The emergency stop and key switch of a cleaning machine sit on the rear of its plastic console. The console wall is soft and has large openings, so a plate must hold the two switches.

Datum: midway between the switches.
- Console wall: 4 mm polyethylene, with two 44 mm openings centred 30 mm left and right.
- Flat area: 138 mm wide, from 36 mm below to 49 mm above the datum.
- Fixings: four closed M5 rivet nuts in the wall, 61 mm left and right of the datum and 25 mm above and below it.
- Switches: 22 mm types to IEC 60947-5-1, bezels up to 30 mm across, clamped from behind by rings that pass through the openings. The stop's mushroom is 40 mm wide.
- A hard blow on the stop: 200 N.
- Splash water must not get in round the edges.
- 300 a year.

A flat plate of 1.5 mm 304, laser-cut from brushed sheet, gives the switches a stiff, clean seat that the polyethylene can't. Two 22.3 mm holes suit the standard switches. At 60 mm apart they leave 25 mm between the mushroom and the key's bezel, so a hand can hit the stop without striking the key. Bare brushed steel would lack the yellow background that ISO 13850 asks for behind a red stop. So a self-adhesive yellow vinyl disc 60 mm across, with a 22.3 mm hole, is stuck on round the left-hand hole before the stop goes in, and the stop's bezel clamps it. It shows 10 mm all round the mushroom and clears the screws and the key.

The plate is 136 × 64 mm with 6 mm corners, just inside the flat area. It laps the openings by at least 10 mm all round, which leaves a broad bed for sealant. Four 5.5 mm holes, 7 mm in from the edges, take M5 screws.

A 200 N blow passes from the bezel's rim to the edge of the 44 mm opening, about 7 mm away. The plate only rests on that edge, so it bends most at the 30 mm rim: 200 × 7 / (π × 30) / 0.375 = 40 MPa, a fifth of the yield strength of 304, about 205 MPa.

The model, in CadQuery:

```python
"""Stop plate."""

import cadquery as cq

STOP_X = (-30, 30)
STOP_PLATE = (136, 64)
FACIA_T = 1.5
FACIA_EDGE = 7
CLEAR = {3: 3.4, 4: 4.5, 5: 5.5, 6: 6.6, 8: 9}


def corners(size, edge):
    return [(s * (size[0] / 2 - edge), k * (size[1] / 2 - edge)) for s in (-1, 1) for k in (-1, 1)]


size = STOP_PLATE
switches = [(x, 22.3) for x in STOP_X]  # the left one is the stop's: a yellow disc 60 across is stuck on round it

plate = cq.Workplane("XY").rect(*size).extrude(FACIA_T).edges("|Z").fillet(6)
for x, d in switches:
    plate = plate.cut(cq.Workplane("XY").center(x, 0).circle(d / 2).extrude(FACIA_T))
plate = plate.cut(
    cq.Workplane("XY").pushPoints(corners(size, FACIA_EDGE)).circle(CLEAR[5] / 2).extrude(FACIA_T)
)

result = plate
```
